Inside the rear wall of a small lighted box, this part is the springing half of the lamp's switch: open with the lid shut, closed from about 17° of opening up to 78°. Take as datum the line where its rear face meets the top of a 0.8 mm circuit board. The lid's hinge axis lies 5.5 mm behind and 16.95 mm above. A 1.6 mm round metal pin with a 0.3 mm chamfer at its tip, fixed in the lid, hangs upright when shut, its centre 2.2 mm behind the datum and its tip 5.75 mm below the hinge axis. The board has a 1 mm hole centred 0.15 mm in front of the datum. The pocket is 6 mm wide and 21 mm high, from 3.5 mm behind to 2.5 mm in front; within 2 mm of the board, to 15 mm. The current is 9 mA at 6 V, indoors, and 50,000 parts are needed a year.

The pin swings forward as the lid opens, pushing up to 1.4 mm past the contact's rest position, so the contact must be long and elastic. I use phosphor bronze strip, 4 x 0.3 mm, stamped, formed and silvered for a small current at low voltage.

It stands 20.2 mm above the board, because the pin's tip has climbed to about 19.5 mm when the lid is fully open. There it is bent by 0.9 mm and presses with 3EIδ/L³, about 0.4 N. At the 1.4 mm peak, 17 mm up, the strain is 1.5 x 0.3 x 1.4 / 17² = 0.22 %, or 0.27 % where slits narrow the root to 3.2 mm of metal. Shut, 1.4 mm of air separates it from the pin.

Two feet reach 6 mm forward for soldering, with a bend radius of twice the thickness. Between them a 0.8 mm tang drops through the board's hole, which places the strip and keeps the pin's push from peeling the feet.

The model, in FreeCAD:

```python
"""Switch contact. Drawn free: the open lid's switch pin bends it forward by 0.9, and by 1.4 on its way."""

import math

import FreeCAD as App
import Part
from FreeCAD import Vector

CONTACT_W = 4
CONTACT_T = 0.3
CONTACT_R = 0.6
CONTACT_FOOT = 6
CONTACT_TOP = 3.5
TANG_W, TANG_SLIT = 0.8, 0.4  # between its two feet the contact has a tang, soldered through the board
BOARD_T = 0.8
WELL_DEPTH = 17.5
CONTACT_H = WELL_DEPTH - BOARD_T + CONTACT_TOP
BEND = CONTACT_T + CONTACT_R
TANG_ROOT = BEND + TANG_SLIT


def side(y, z):
    return Vector(-CONTACT_W / 2, y, z)


def bend_middle(radius):
    d = radius * math.sqrt(0.5)
    return side(-BEND + d, BEND - d)


# The bent strip, from the side
profile = Part.Wire([
    Part.LineSegment(side(-CONTACT_FOOT, 0), side(-BEND, 0)).toShape(),
    Part.Arc(side(-BEND, 0), bend_middle(BEND), side(0, BEND)).toShape(),
    Part.LineSegment(side(0, BEND), side(0, CONTACT_H)).toShape(),
    Part.LineSegment(side(0, CONTACT_H), side(-CONTACT_T, CONTACT_H)).toShape(),
    Part.LineSegment(side(-CONTACT_T, CONTACT_H), side(-CONTACT_T, BEND)).toShape(),
    Part.Arc(side(-CONTACT_T, BEND), bend_middle(CONTACT_R), side(-BEND, CONTACT_T)).toShape(),
    Part.LineSegment(side(-BEND, CONTACT_T), side(-CONTACT_FOOT, CONTACT_T)).toShape(),
    Part.LineSegment(side(-CONTACT_FOOT, CONTACT_T), side(-CONTACT_FOOT, 0)).toShape(),
])
contact = Part.Face(profile).extrude(Vector(CONTACT_W, 0, 0))

gap_w = TANG_W + 2 * TANG_SLIT
gap = Part.makeBox(
    gap_w, 2 * CONTACT_FOOT, 2 * TANG_ROOT, Vector(-gap_w / 2, -CONTACT_FOOT, -TANG_ROOT)
)
tang = Part.makeBox(
    TANG_W, CONTACT_T, TANG_ROOT + BOARD_T, Vector(-TANG_W / 2, -CONTACT_T, -BOARD_T)
)

result = contact.cut(gap).fuse(tang).removeSplitter()
Part.show(result)
```
